A lever on a sealed limit switch swings up to 75 degrees either way, and its shaft must carry that motion into the head, turning one of two loose cams while the other stays put; 13.34 N on the lever at 38 mm radius gives 0.51 Nm at the end stop. Heights are from the plunger's axis: the cams fill -6.3 to 6.3, with 5.1 mm bores whose ridge lies 1.5 mm off the axis, an 8 mm bush runs from 6.5 to 22.5 and an 8 mm lip seal from there to 26.5, a blind 3.1 mm bearing lies between -11.8 and -9.7, a pointer with a 7.2 mm hole sits at 27, and the lever's 7.3 mm bore clamps from 28.5 to 39.1. The shaft goes in from the lever's end and must not pull out, in coolant above the seal; 200,000 a year.

At the end stop 0.51 Nm bears on one edge of the flat that drives the cams, 2.0 mm from the axis: 507 / 2.0 = 254 N on a thin line. So the shaft is turned from 420 stainless, which stands coolant and hardens to 45 HRC.

The flat lies 1.5 mm off the axis on a 5 mm neck. It pushes one cam's ridge and swings away from the other's. Below the journal the diameters step down, to 5 and then 3 mm, so the shaft feeds through seal, bush and cams from one side. A 1.5 mm cone below the journal opens the seal's lip without cutting it.

The journal is ground to 7.96 mm for the 8 mm bush. An E-ring in a 2.3 mm groove under the lower cam keeps the shaft from pulling out. Above the journal, the step down to the 7.27 mm straight knurl seats the pointer, and the knurl gives the lever its grip. The top end has a slot.

The part in CadQuery (millimetres):

```python
"""Shaft."""

import cadquery as cq

BOSS_TOP = 26.5
SEAL_H = 4
BUSH_L = 16
SEAL_Z = BOSS_TOP - SEAL_H
BUSH_Z = SEAL_Z - BUSH_L
LEVER_BORE, SHOULDER, SHAFT_TOP, SLOT_W, SLOT = 7.3, 27, 39.1, 0.7, 1.2
KNURL_D = LEVER_BORE - 0.03  # over the ground crests of the straight knurl, which is drawn plain
JOURNAL, LEAD_D, LEAD_L, NECK_D, TIP_D, TIP_END, FLAT = 7.96, 6.5, 1.5, 5, 3, -11.6, 1.5
CLIP_D, CLIP_W, FLOAT = 2.3, 0.65, 0.2  # groove for DIN 6799, and the shaft's end float each way
CAM_TOP = BUSH_Z - FLOAT

shaft = (
    cq.Workplane("XZ")
    .polyline([
        (0, TIP_END), (TIP_D / 2 - 0.3, TIP_END), (TIP_D / 2, TIP_END + 0.3), (TIP_D / 2, -CAM_TOP - CLIP_W),
        (CLIP_D / 2, -CAM_TOP - CLIP_W), (CLIP_D / 2, -CAM_TOP), (NECK_D / 2 - 0.5, -CAM_TOP), (NECK_D / 2, 0.9 - CAM_TOP),
        (NECK_D / 2, BUSH_Z), (LEAD_D / 2, BUSH_Z), (JOURNAL / 2, BUSH_Z + LEAD_L),
        (JOURNAL / 2, SHOULDER - 0.3), (JOURNAL / 2 - 0.1, SHOULDER), (KNURL_D / 2, SHOULDER),
        (KNURL_D / 2, SHAFT_TOP - 0.3), (KNURL_D / 2 - 0.3, SHAFT_TOP), (0, SHAFT_TOP),
    ])
    .close()
    .revolve(360, (0, 0), (0, 1))
)
# drives the cams
shaft = shaft.cut(cq.Workplane("XY", origin=(-FLAT - 1, 0, 0)).box(2, NECK_D, 2 * BUSH_Z))
shaft = shaft.cut(
    cq.Workplane("XY", origin=(0, 0, SHAFT_TOP - SLOT))
    .box(KNURL_D + 1, SLOT_W, SLOT, centered=(True, True, False))
)

result = shaft
```
